- Holds a welding torch on a robot's tool bracket, so that a replacement torch points at the same spot.
- Datum: the torch's axis at the middle of its grip; z along the torch, y away from the bracket.
- The torch's grip is 40 mm in diameter and 34 mm long, between 48 mm shoulders. It has a 4 mm hole on its -y side, at z = 0, for a locating pin 4 mm high.
- The bracket is 8 mm thick, with its face at y = -38. It has M5 screws at x = ±16, z = 0, and 4 mm dowels at (-8, -10) and (8, 10) in x and z.
- A separate cap closes from +y with four M4 screws at x = ±25.5, z = ±9. It starts at y = 0.5.
- Load: 60 N at the wire's tip, 300 mm ahead.
- Heat and spatter; 600 a year.

Aim depends on where the holes lie, so the saddle is milled from 6061-T6 bar and reamed for its dowels.

It is 32 mm long, which leaves 1 mm at each torch shoulder. It stops 0.5 mm short of the torch's axis. With the cap that leaves a 1 mm gap, so the screws grip the torch before the halves meet.

Two dowels on a diagonal set its place on the bracket, and the M5 screws only clamp. At the tip, 60 N × 0.3 m is 18 N m. Over the 16 mm from the screws to the saddle's edge that is 1.1 kN, or about 560 N a screw.

A third dowel, in the floor of the 40 mm bore, fixes the torch's roll and length. The block is 62 mm wide, which leaves 3.5 mm of metal on both sides of the cap's M4 threads.

The part in CadQuery (millimetres):

```python
"""Clamp saddle. The brief's datum, the middle of the torch's grip, lies at z = 184 here; x and y are the same."""

import cadquery as cq

PIN_D, PIN_LONG = 4, 12  # the dowels that locate the torch
PITCH = {4: 0.7, 5: 0.8}

ADAPTER_FLAT = 38
STRAP_THICK = 8
CLAMP_X = 168
CLAMP_LONG = 32
CLAMP_BORE = 40
CLAMP_HALF = 30
CLAMP_GAP = 1
CLAMP_EAR = 12
MIDDLE = CLAMP_X + CLAMP_LONG / 2
SADDLE_SCREWS = [(x, -ADAPTER_FLAT, MIDDLE) for x in (-16, 16)]
SADDLE_PINS = [(side * 8, MIDDLE + side * 10) for side in (-1, 1)]
KEY_PROUD = 4  # a dowel in the saddle sets the torch's roll and length
CLAMP_SCREWS = [(x, -CLAMP_GAP / 2, CLAMP_X + z) for x in (-25.5, 25.5) for z in (7, 25)]


def thread_depth(m, length, grip):
    return length - grip + 2 * PITCH[m]


def tap(m, depth):
    """A blind thread down -y from the origin, with the tapping drill's run-out under it."""
    pitch = PITCH[m]
    floor = depth + 2 * pitch
    drill = (m - pitch) / 2
    return (
        cq.Workplane("XY")
        .polyline([(0, 0), (0, -floor - 0.3 * (m - pitch)), (drill, -floor), (drill, -depth), (m / 2, -depth), (m / 2, 0)])
        .close()
        .revolve(360, (0, 0, 0), (0, 1, 0))
    )


saddle = (
    cq.Workplane("XY", origin=(0, -(ADAPTER_FLAT + CLAMP_GAP / 2) / 2, CLAMP_X))
    .rect(2 * CLAMP_HALF + 2, ADAPTER_FLAT - CLAMP_GAP / 2)
    .extrude(CLAMP_LONG)
    .edges("|Z")
    .fillet(2)
)
saddle = saddle.cut(cq.Workplane("XY", origin=(0, 0, CLAMP_X)).circle(CLAMP_BORE / 2).extrude(CLAMP_LONG))

clamp_thread = tap(4, thread_depth(4, 20, CLAMP_EAR + CLAMP_GAP / 2))
for place in CLAMP_SCREWS:
    saddle = saddle.cut(clamp_thread.translate(place))

saddle_thread = tap(5, thread_depth(5, 16, STRAP_THICK)).rotate((0, 0, 0), (1, 0, 0), 180)
for place in SADDLE_SCREWS:
    saddle = saddle.cut(saddle_thread.translate(place))

pin_holes = (
    cq.Workplane("XZ", origin=(0, -ADAPTER_FLAT, 0))
    .pushPoints(SADDLE_PINS)
    .circle(PIN_D / 2)
    .extrude(-(PIN_LONG / 2 + 1))
)
key_hole = (
    cq.Workplane("XZ", origin=(0, -CLAMP_BORE / 2 + 1, MIDDLE))
    .circle(PIN_D / 2)
    .extrude(PIN_LONG - KEY_PROUD + 2)
)
saddle = saddle.cut(pin_holes).cut(key_hole)

result = saddle
```
